Between a fan's canopy and its hanging rod there is an open hole 72 mm across, and this part closes it neatly, to match bright metalwork seen from below. Taking the canopy's underside as datum, three 6 mm magnets on a 27.7 mm radius have their lower faces 3 mm down, and a ball of 25 mm radius, centred 13.4 mm up, dips through the middle and leans by 12° with its 27 mm rod. The owner or fitter must be able to pull the part off without tools and let it down over a cover 37 mm across at its top; 50,000 a year.

The magnets can hold the part directly if it is steel, so it is drawn from 0.6 mm DC01 and chrome plated. It weighs under 20 g, and needs no screws or clips.

The flat face lies against the magnets. Its outside is 70 mm, leaving 1 mm all round in the canopy's hole. The rim turns up 5 mm and ends 1.4 mm above the canopy's underside, so nobody looks in past the edge.

The centre hole is 41 mm. At the level of the flat the ball is still 37.7 mm across, so 1.6 mm remains each side, and since the ball turns about its own centre, leaning does not use that up. The same hole passes the top of the 37 mm cover when the ring is let down.

CAD program (CadQuery, mm):

```python
"""Trim ring, rim upward; z = 0 is the underside of its flat, 3.6 mm below the canopy's underside."""

import cadquery as cq

RING = [(0, 0), (35, 0, 1.8), (35, 5)]
TRIM_T = 0.6
RING_HOLE = 41

t = TRIM_T
hole = RING_HOLE
radius, base, bend = RING[1]
rim = RING[-1][1]

result = (
    cq.Workplane("XZ")
    .moveTo(hole / 2, base)
    .lineTo(radius - bend, base)
    .tangentArcPoint((radius, base + bend), relative=False)
    .lineTo(radius, rim)
    .lineTo(radius - t, rim)
    .lineTo(radius - t, base + bend)
    .tangentArcPoint((radius - bend, base + t), relative=False)
    .lineTo(hole / 2, base + t)
    .close()
    .revolve(360, (0, 0, 0), (0, 1, 0))
)
```
